This crank pushes the rod that tips a parcel robot's tray. Distances count outward from the gearbox shaft's shoulder. The shaft is 14 mm thick and 28 mm long, with a 5 x 5 x 25 mm key and an M5 thread in its end. The rod's eye, 12 mm wide, turns on an 8 mm shoulder screw with an M6 end, 48 mm off the axis; its middle lies 43 mm out. Seen from the shaft's end, the crank swings from 239 through 180 to 78 degrees. A deck 46 mm above the axis is open only from 15 to 61 mm out, and a cover lies 58 mm above the axis. Two inductive switches with 2 mm of range, their faces 3.8 mm out, sit at a radius of 42 mm, at 359 and 198 degrees, and must see only the ends of the stroke. Torque is 21 N m, 40 at peak, and reverses with every parcel. Indoors; 200 a year.

The key decides the material. At peak it bears 40/0.007 = 5,700 N on 2 x 20 mm, or 143 MPa, and the load reverses each time. I mill the crank from C45 flat bar in two set-ups, broach the keyway through the bore and blacken it.

The rod runs far out from the gearbox, so a 34 mm long hub carries the arm at its outer end, where the deck is open. The arm is 12 mm thick, and its eye has a radius of 9 mm: 48 + 9 = 57 mm passes under the cover.

A recess 23 mm wide and 5.5 mm deep takes a washer and end screw. Its floor lies 0.5 mm beyond the shaft's end, so the screw clamps the hub against the shoulder. A 3 mm boss lifts the rod's eye over the screw's head.

A 4 mm thick flag on the hub passes the switches at 1.2 mm. It stands 120 degrees from the arm, so it swings below the deck, and the arm stays 18 mm from the switches.

CAD program (build123d, mm):

```python
"""Crank. The key bears over 20 mm. A washer and screw in the recess, under the rod's path, clamp the hub against the shaft's shoulder."""

import math
from build123d import *

LOW = (Align.CENTER, Align.CENTER, Align.MIN)
LEAD_IN = 0.5
SHAFT_D = 14
TILT_BOX = (78, 5, 28)
KEY_W = 5
KEYWAY_TO = 9.3
CRANK_R = 48
CRANK_L, CRANK_T, CRANK_HUB, CRANK_EYE = 34, 12, 16, 9  # the arm lies at the far end of a long hub
CRANK_RECESS, BALL_BOSS = 23, (12, 3)
FLAG_TURN, FLAG_R, FLAG_W, FLAG_ROOT = 120, 42, 12, 8.5  # only the flag passes the two inductive switches: the arm stays 18 from them
FLAG_Z, FLAG_T = 10, 4  # from the gearbox's face


def sin(degrees):
    return math.sin(math.radians(degrees))


def cos(degrees):
    return math.cos(math.radians(degrees))


def facing(point, way):
    return Plane(Vector(point), z_dir=way).location


UP, DOWN = (0, 0, 1), (0, 0, -1)


def turned(point, degrees):
    return (point[0] * cos(degrees) - point[1] * sin(degrees), point[0] * sin(degrees) + point[1] * cos(degrees))


def crank_outline():
    slope = math.degrees(math.asin((CRANK_HUB - CRANK_EYE) / CRANK_R))
    a, b = turned((0, CRANK_HUB), -slope), turned((0, CRANK_EYE), -slope)
    with BuildSketch() as plan:
        Circle(CRANK_HUB)
        Polygon(a, (a[0], -a[1]), (CRANK_R + b[0], -b[1]), (CRANK_R + b[0], b[1]), align=None)
        with Locations((CRANK_R, 0)):
            Circle(CRANK_EYE)
    return plan.sketch.face()


def flag_outline():
    with BuildSketch() as plan:
        Circle(CRANK_HUB)
        with Locations(turned((FLAG_R / 2, 0), FLAG_TURN)):
            SlotCenterToCenter(FLAG_R, FLAG_W, rotation=FLAG_TURN)
        fillet(plan.vertices().sort_by_distance((*turned((CRANK_HUB, 0), FLAG_TURN), 0))[:2], FLAG_ROOT)
    return plan.sketch.face()


FLAG_FROM, CRANK_SEAT = FLAG_Z - TILT_BOX[1], TILT_BOX[2] + 0.5

arm, flag = Pos(0, 0, CRANK_L) * crank_outline(), Pos(0, 0, FLAG_FROM) * flag_outline()
with BuildPart() as crank:
    Cylinder(CRANK_HUB, CRANK_L, align=LOW)
    extrude(arm, amount=CRANK_T, dir=DOWN)
    extrude(flag, amount=FLAG_T, dir=UP)
    with Locations(facing((0, 0, 0), DOWN)):
        CounterSinkHole(SHAFT_D / 2, SHAFT_D / 2 + LEAD_IN, counter_sink_angle=90)
    with Locations((0, 0, CRANK_L)):
        Hole(CRANK_RECESS / 2, CRANK_L - CRANK_SEAT)
    with Locations((CRANK_R, 0, CRANK_L)):
        Cylinder(BALL_BOSS[0] / 2, BALL_BOSS[1], align=LOW)
        Hole(6 / 2)
    Box(KEYWAY_TO, KEY_W, CRANK_L, align=(Align.MIN, Align.CENTER, Align.MIN), mode=Mode.SUBTRACT)

result = crank.part
```
